Two gears of a servo share one fixed pin. This is the upper one, driven by the lower and turning with it. Heights are from the servo's underside.
- Pin: 2.0 mm, hardened and ground, does not turn.
- Fixed thrust faces at 30.92 and 35.83 mm.
- Lower gear: an aluminium hat with a roof from 31.0 to 32.9 mm, which is to be fixed to this pinion; its hole can be shaped to suit.
- Driven wheel: axis 9.0 mm away, 35 teeth, module 0.4, 20°, profile shift -0.4, hardened steel, face from 33.5 to 35.5 mm.
- 0.22 N m at stall, in both directions; 740 rpm unloaded; greased.
- 100,000 a year, assembled without glue or welding.

With a 9.0 mm centre distance at module 0.4 the pair has 45 teeth, so this gear has 10. They are shifted out by 0.4 module against undercut. At stall they carry 0.22 N m / 2 mm = 110 N, so the part is 16MnCr5, turned, reamed, hobbed and case-hardened.

The teeth are cut over the full 4.75 mm. Over the lowest 1.9 mm they are turned down from 5.12 to 4.4 mm, and this toothed spigot is pressed into a matching hole in the hat. Ten flanks, each about 0.3 x 1.9 mm, share 0.22 N m / 2.05 mm = 107 N, or 19 MPa on the aluminium. The full-height teeth above form the shoulder that the roof meets.

The bore is 2.02 mm, to run on the pin with little tilt. Only 0.65 mm of metal is left between bore and tooth root, which makes this thin rim the most stressed spot. The length leaves 0.08 mm of play at each thrust face.

The model, in CadQuery:

```python
"""Pinion 2. It stands on z = 0, which lies 31.0 mm above the servo's underside, with its spigot down."""

from math import acos, cos, pi, radians, sin, tan
import cadquery as cq

STAGE_3 = (0.4, 10, 35, 0.01, 0.03)
PRESSURE_ANGLE, ROOT_FILLET = 20, 0.35  # degrees; in modules
SHIFT = 0.4  # pinions are shifted out and wheels in


def pinion_of(stage):
    return stage[0], stage[1], SHIFT, stage[3]


def tip_d(gear):
    module, teeth, shift, _ = gear
    return module * (teeth + 2 + 2 * shift)


GEAR_GAP = 0.6
WHEEL_1_T, WHEEL_2_T, WHEEL_3_T, OUTPUT_T = 1.0, 1.5, 2.0, 4.0  # face widths
WHEEL_1_Z = 25.2
WHEEL_2_Z = WHEEL_1_Z + WHEEL_1_T + GEAR_GAP
OUTPUT_Z = WHEEL_2_Z + WHEEL_2_T + GEAR_GAP
WHEEL_3_Z = OUTPUT_Z + OUTPUT_T + GEAR_GAP
GEARS_TOP = WHEEL_3_Z + WHEEL_3_T
PINION_2_TOP = GEARS_TOP + 0.25  # it stands above wheel 3, the driven wheel, whose teeth pass under the upper thrust face
HAT_ROOF_T = 1.9
HAT_H = WHEEL_3_Z - GEAR_GAP - WHEEL_2_Z
PINION_2_Z = WHEEL_2_Z + HAT_H - HAT_ROOF_T
PINION_2_L = PINION_2_TOP - PINION_2_Z
SPIGOT_2 = (4.4, 3.8)
BREAK = 0.1  # broken edge of small turned pieces
PIN_BORE_D = 2.02


def polar(r, angle):
    return r * cos(angle), r * sin(angle)


def half_tooth(gear, r):
    """Half the angle that an involute tooth spans at radius r."""
    module, teeth, shift, thinning = gear
    a = radians(PRESSURE_ANGLE)
    at_r = acos(min(1.0, module * teeth / 2 * cos(a) / r))
    return (pi / 2 + 2 * shift * tan(a) - thinning / module) / teeth + (tan(a) - a) - (tan(at_r) - at_r)


def toothed(gear):
    """The outline of a spur gear, with a tooth on +x."""
    module, teeth = gear[:2]
    tip = tip_d(gear) / 2
    root = tip - 2.25 * module
    blend = ROOT_FILLET * module
    start = max(root + blend, module * teeth / 2 * cos(radians(PRESSURE_ANGLE)))
    flank = [(r, half_tooth(gear, r)) for r in (start, (start + tip) / 2, tip)]
    foot = [(root + blend * (1 - sin(t)), flank[0][1] + blend * (1 - cos(t)) / root) for t in (0, pi / 4, pi / 2)]
    outline = cq.Workplane("XY").moveTo(*polar(root, -foot[2][1]))
    for i in range(teeth):
        middle = 2 * pi * i / teeth
        foot_1, flank_1 = [[polar(r, middle - half) for r, half in side] for side in (foot, flank)]
        foot_2, flank_2 = [[polar(r, middle + half) for r, half in side] for side in (foot, flank)]
        outline = (
            outline
            .threePointArc(foot_1[1], foot_1[0])
            .lineTo(*flank_1[0])
            .threePointArc(flank_1[1], flank_1[2])
            .threePointArc(polar(tip, middle), flank_2[2])
            .threePointArc(flank_2[1], flank_2[0])
            .lineTo(*foot_2[0])
            .threePointArc(foot_2[1], foot_2[2])
            .threePointArc(polar(root, middle + pi / teeth), polar(root, middle + 2 * pi / teeth - foot[2][1]))
        )
    return outline.close()


length = PINION_2_L
bore = PIN_BORE_D
spigot = SPIGOT_2
spigot_l = HAT_ROOF_T

gear = pinion_of(STAGE_3)
around_spigot = cq.Workplane("XY").circle(tip_d(gear)).circle(spigot[0] / 2).extrude(spigot_l)

result = (
    toothed(gear)
    .extrude(length)
    .cut(around_spigot)
    .cut(cq.Workplane("XY").circle(bore / 2).extrude(length))
    # the rims of the bore, the only edges centred on the axis
    .edges(cq.selectors.BoxSelector((-0.1, -0.1, -1), (0.1, 0.1, length + 1)))
    .chamfer(BREAK)
)
```
